Through this window a pipette's user reads a volume counter, whose 15 mm drum has fine lines 0.94 mm apart that need a fixed index. Measured from the lower end of the handle's recess and from the pipette's axis, the recess is 55.5 mm long with its floor at 9.9 mm, 10.4 mm wide and centred on the axis for the first 27.1 mm and then 9.2 mm over a card label, where only the edge away from the finger hook steps in, by 1.2 mm; the display opening takes up its first 26.7 mm but for a ledge 0.5 mm wide along each side, with the fine lines in the last 2 mm and the drum only 13.8 mm across in the first 5.4 mm. The handle's rounded side stands 11.3 to 11.5 mm out, an undercut 1.8 mm deep lies under the lower end between radii of 8.4 and 6.9 mm, and a finger hook fitted afterwards leaves a notch 4.2 mm wide and 1.6 mm deep beyond the upper end, 8.9 to 10.35 mm out, beside a floor pocket 0.65 mm deep, 1.2 mm long; 100,000 a year, wiped with 70% ethanol.

Clear, tough and mouldable is what a reading window needs, so I choose PC, injection moulded and then printed with a dark mask round the digits.

The pane is 1.3 mm thick and 0.1 mm inside the recess along its sides. Being flat on a rounded handle, it stands a little proud at its front edge, so the outer edges are chamfered 0.3 mm.

It needs neither screws nor glue. A leg at the lower end carries a 1 mm tongue that slips 1.1 mm behind the handle's wall. The upper tongue reaches 1 mm past the recess, where the hook traps it.

A groove 0.5 mm wide and 0.2 mm deep over the fine lines is the index. Its floor is 3.5 mm from the drum, through 1.1 mm of PC and 2.4 mm of air. A view 10° off square runs at 6.3° in the PC, so it shifts the reading by 2.4 × tan 10° + 1.1 × tan 6.3° = 0.54 mm, more than half a line. It must be read square on. A cross groove divides display and label, and one long edge has a small round notch.

The part in build123d (millimetres):

```python
"""Window.

X runs up the pipette from the end of its tip cone, so the recess's lower end is at DISPLAY_X.
Y and Z start on the pipette's axis; the window faces -Y and the finger hook points to +Z."""

import functools
from build123d import *

PLAY = 0.1
SHOULDER_X = 185.3
DISPLAY_X = 129.8
LABEL_X = 156.5
WINDOW_HALF = 5.2
LABEL_EDGE = -4
PANE_Y = -11.2
PANE = 1.3
TONGUE = 1.2
NOTCH_X = 171


def outline(*corners):
    """A flat outline through corners (u, v), or (u, v, radius) where they are rounded."""
    with BuildSketch() as flat:
        Polygon(*[c[:2] for c in corners], align=None)
        for u, v, radius in [c for c in corners if len(c) == 3]:
            fillet(flat.vertices().sort_by_distance((u, v))[0], radius)
    return flat.sketch


def across(flat, y0, y1, mode=Mode.ADD):
    """Extrudes a sketch of (x, z) from y0 to y1."""
    return extrude(Plane.XZ.offset(-y0) * flat, y1 - y0, dir=(0, 1, 0), mode=mode)


def block(xs, ys, zs, draft=0.0, mode=Mode.ADD):
    """A block between limits, which narrows by draft from the first z to the second."""
    def face(z, inset):
        (x0, x1), (y0, y1) = [(min(v) + inset, max(v) - inset) for v in (xs, ys)]
        return Face(Wire.make_polygon([(x0, y0, z), (x1, y0, z), (x1, y1, z), (x0, y1, z)]))
    return loft([face(zs[0], 0), face(zs[1], draft * abs(zs[1] - zs[0]))], ruled=True, mode=mode)


def disc(r, *places):
    """Circles of radius r about the axis, or at the places."""
    with BuildSketch() as flat:
        with Locations(*places or [(0, 0)]):
            Circle(r)
    return flat.sketch


def window_plan(inset=0.0):
    """The window's side outline: wide over the display, narrower over the label."""
    start, step, end, half = DISPLAY_X + inset, LABEL_X + 0.4 - inset, SHOULDER_X - 3 * inset, WINDOW_HALF - inset
    return outline((start, -half, 0.5), (step, -half), (step, LABEL_EDGE + inset), (end, LABEL_EDGE + inset), (end, half), (start, half, 0.5))


@functools.cache
def make_window():
    inside, start, reach = PANE_Y + PANE, DISPLAY_X + PLAY, TONGUE - 2 * PLAY
    with BuildPart() as window:
        across(window_plan(PLAY), PANE_Y, inside)
        chamfer(window.faces().sort_by(Axis.Y)[0].edges(), 0.3)
        # one tongue goes behind the handle's wall, the other under the hook
        block((start, start + 1.1), (inside, -7.1), (-2, 2))
        block((start - TONGUE, start), (-8.1, -7.1), (-2, 2))
        block((SHOULDER_X - reach, SHOULDER_X + reach), (inside - 0.4, inside + 0.6), (-2, 2))
        # pry notch, the line between display and label, and the index mark
        across(disc(1.2, (NOTCH_X, LABEL_EDGE)), PANE_Y, inside, Mode.SUBTRACT)
        block((LABEL_X - 0.4, LABEL_X), (PANE_Y, PANE_Y + 0.2), (-WINDOW_HALF, WINDOW_HALF), mode=Mode.SUBTRACT)
        block((LABEL_X - 2.4, LABEL_X), (PANE_Y, PANE_Y + 0.2), (-0.25, 0.25), mode=Mode.SUBTRACT)
    return window.part


result = make_window()
```
